The front of a drone's battery cage needs a wall that closes it, lets air past the packs and stops the battery tray as it is pushed home.

Take the middle of the opening as datum. Floor and roof are 114 mm apart. Two 12 mm posts stand behind the wall at x ±77, with M4 threads at 26 mm above and below the middle. The side walls' inner faces are at x ±84.5. The tray weighs 6 kg; its front edge meets the wall 53 mm below the middle, between x = 46 and 68 on each side. Braking at 1 g presses it there with 60 N in all.

The packs must not be able to slip out, and weight counts. 50 a year.

A flat sheet is enough, so nothing is bent: 1.5 mm 6061, laser-cut, 166 x 113 mm. That leaves 0.5 mm to floor and roof and 1.5 mm to each side wall. Four 4.5 mm holes take the M4 screws into the posts.

The tray pushes on the lower edge, 27 mm under the lower screws. Half of 60 N bends a strip about 40 mm wide, of which slots and screw hole leave some 24: 30 × 27 / 9 mm³ = 90 MPa, well below yield.

For air and weight the middle is cut with slanted slots, 5 mm wide and up to 38 long, on a 10 mm pitch, so webs of 5 mm remain. Alternate rows are staggered. The slots stop about 16 mm from the sides, which keeps the screws in solid sheet, and 6 mm from top and bottom, so the tray meets a solid rim.

The part in CadQuery (millimetres):

```python
"""Cage end wall, drawn flat about the middle of the opening: Y is up, and z = 0 lies against the posts."""

import math
import cadquery as cq


def sin(degrees):
    return math.sin(math.radians(degrees))


def cos(degrees):
    return math.cos(math.radians(degrees))


CLEAR = {3: 3.4, 4: 4.5, 5: 5.5}
CAGE_H = 114
CAGE_WALL_T = 1.5
POST_AT = (77, 116)
WALL_SCREW_Z = 26
END_WALL_W = 166
LOUVRE_W, LOUVRE_PITCH, LOUVRE_L, LOUVRE_BRIDGE, LOUVRE_ANGLE, LOUVRE_MARGIN = 5, 10, 38, 5, -50, 12


def corners(x, y):
    return [(x, y), (-x, y), (-x, -y), (x, -y)]


def turned(x, y, angle):
    return x * cos(angle) - y * sin(angle), x * sin(angle) + y * cos(angle)


def louvres(width, height):
    """Slanted slots in staggered rows, cut short at the wall's margin."""
    half_x, half_y, step = width / 2 - LOUVRE_MARGIN, height / 2 - LOUVRE_MARGIN + 3, LOUVRE_L + LOUVRE_BRIDGE
    rows = int(width / LOUVRE_PITCH)
    slots = cq.Workplane("XY")
    for row in range(-rows, rows + 1):
        x, y = turned(0, row * LOUVRE_PITCH, LOUVRE_ANGLE)
        across = sorted((s * half_x - x) / cos(LOUVRE_ANGLE) for s in (1, -1))
        upright = sorted((s * half_y - y) / sin(LOUVRE_ANGLE) for s in (1, -1))
        for k in range(-4, 5):
            middle = (k + row % 2 / 2) * step
            start = max(middle - (LOUVRE_L - LOUVRE_W) / 2, across[0], upright[0])
            end = min(middle + (LOUVRE_L - LOUVRE_W) / 2, across[1], upright[1])
            if end - start > LOUVRE_W:
                centre = turned((start + end) / 2, row * LOUVRE_PITCH, LOUVRE_ANGLE)
                slots = slots.pushPoints([centre]).slot2D(end - start + LOUVRE_W, LOUVRE_W, LOUVRE_ANGLE)
    return slots


wall = (
    cq.Workplane("XY")
    .box(END_WALL_W, CAGE_H - 1, CAGE_WALL_T, centered=(True, True, False))
    .edges("|Z")
    .fillet(2)
    .cut(louvres(END_WALL_W - 14, CAGE_H).extrude(CAGE_WALL_T))
    .cut(
        cq.Workplane("XY")
        .pushPoints(corners(POST_AT[0], WALL_SCREW_Z))
        .circle(CLEAR[4] / 2)
        .extrude(CAGE_WALL_T)
    )
)

result = wall
```
